- Purpose: last-resort stop for a robot's shoulder joint if the control fails.
- Two pins stand in the fixed drum, one for each end of travel, and one in the swinging arm. All lie 133 mm from the axis and parallel to it.
- The drum's face and the arm's face are 36 mm apart, and pins from both sides meet in this gap.
- The drum is ductile iron, the arm cast aluminium A356. Each has 70 mm of metal behind its face.
- An overrun brings 1,040 J. It must be absorbed without breaking either casting. Damaged pins may be scrapped.
- The pins must not work loose in years of vibration.
- 180 a year.

Absorbing 1,040 J in so small a space calls for a pin that bends, so it must be tough and stay soft. S355 bar fits, cut to 94 mm, chamfered and ground. Hardened steel might snap.

Each pin stands out 34 mm into the 36 mm gap. At 22 mm diameter it yields fully at 345 x 22³ / 6 = 612 N m. Two meeting pins can each bend about 58° before they slip past: 2 x 612 x 1.01 = 1,240 J, a fifth more than needed.

The other 60 mm sits in the casting. The blow of some 34 kN, 18 mm out, presses the seat's edge with about 150 MPa, which is close to what the cast aluminium bears, so a shorter seat would be risky.

The pin is ground 0.04 mm over its 22 mm seat and pressed in, so it needs no screw. One plain shape serves all three places.

The part in FreeCAD (millimetres):

```python
"""J2 stop pin."""

import FreeCAD as App
import Part
from FreeCAD import Vector

LEAD = 0.5
J2_STOP = {"d": 22, "sunk": 60, "out": 34, "over": 0.04}  # over: what the pin is larger than its seat


def stop_pin(stop, lead=LEAD):
    pin = Part.makeCylinder((stop["d"] + stop["over"]) / 2, stop["sunk"] + stop["out"])
    rims = [e for e in pin.Edges if isinstance(e.Curve, Part.Circle)]
    return pin.makeChamfer(lead, rims)


result = stop_pin(J2_STOP)
Part.show(result)
```
